- Ballast for the rear corners of a robot's chassis, against loads held out in front. Three lie on each other in each corner; 600 a year.
- Each weighs at least 0.8 kg.
- Datum: x forward from the wheel axle, y out from the centreline; heights from the floor plate.
- The shell's inner face is closest at the top: 201.7 behind, 193.7 out, corner radius 72.7. Its underside is 72 up, and screw heads must fit below it.
- Keep behind x −140 and outside y 50, clear of a camera and leads.
- A post 18 across stands at −142/118, and a gas spring 16 across at −168/130.
- The floor plate has M6 threads at −172/102 and −165/150, 8 deep.
- Dry indoor air.

The corner is small, so density matters and steel is the cheap answer. The outline follows the shell's rounded corner 1 mm inside its tightest point; the front edge stops at x −148 and the inner edge at y 54.

Each plate is 20 mm thick. Three make 60 mm, which leaves 12 mm under the shell for 6 mm screw heads. With about 5,830 mm² of area, one weighs 5,830 x 20 x 7.85 / 10⁶ = 0.92 kg.

Holes clear the gas spring by 1 mm all round, and a scallop in the front edge clears the post by 2 mm. Two M6 x 70 screws pass through the stack and fill the floor plate's 8 mm thread.

Every feature goes straight through, so the same plate turned over fits the other corner. It is laser-cut, drilled and zinc plated against rust.

The model, in CadQuery:

```python
"""Counterweight."""

import math
import cadquery as cq

SHELL_LOW = 25
SHELL_TOP = 188
SHELL_WALL = 2.8
SHELL_DRAFT = 3
SHELL_PLAN = (-213, 221, 205, 84)  # rear, front, half width and corner radius at the lower rim
SWING_Y = 130
GAS_X = -168
GAS_D = 16
WEIGHT_PLAN = (-148, 54)
WEIGHT_T = 20
WEIGHT_BOLTS = [(-172, 102), (-165, 150)]
POST_D, POST_X, POST_Y = 18, 142, 118
CLEAR = {2: 2.4, 2.5: 2.9, 3: 3.4, 4: 4.5, 5: 5.5, 6: 6.6, 8: 9}  # ISO 273


def tan(degrees):
    return math.tan(math.radians(degrees))


def shell_lean(z):
    return (z - SHELL_LOW) * tan(SHELL_DRAFT)


def block(x0, x1, y0, y1, r):
    """A plate of the weight's thickness with rounded corners."""
    return (
        cq.Workplane("XY")
        .center((x0 + x1) / 2, (y0 + y1) / 2)
        .rect(x1 - x0, y1 - y0)
        .extrude(WEIGHT_T)
        .edges("|Z")
        .fillet(r)
    )


front, inner = WEIGHT_PLAN
shell_rear, shell_front, half, corner = SHELL_PLAN
inset = SHELL_WALL + shell_lean(SHELL_TOP) + 1

weight = (
    block(shell_rear + inset, shell_front - inset, inset - half, half - inset, corner - inset)
    .intersect(block(-250, front, inner, 250, 4))
    .copyWorkplane(cq.Workplane("XY", origin=(0, 0, WEIGHT_T)))
    .pushPoints([(-POST_X, POST_Y)])
    .hole(POST_D + 4)
    .pushPoints([(GAS_X, SWING_Y)])
    .hole(GAS_D + 2)
    .pushPoints(WEIGHT_BOLTS)
    .hole(CLEAR[6])
)

result = weight
```
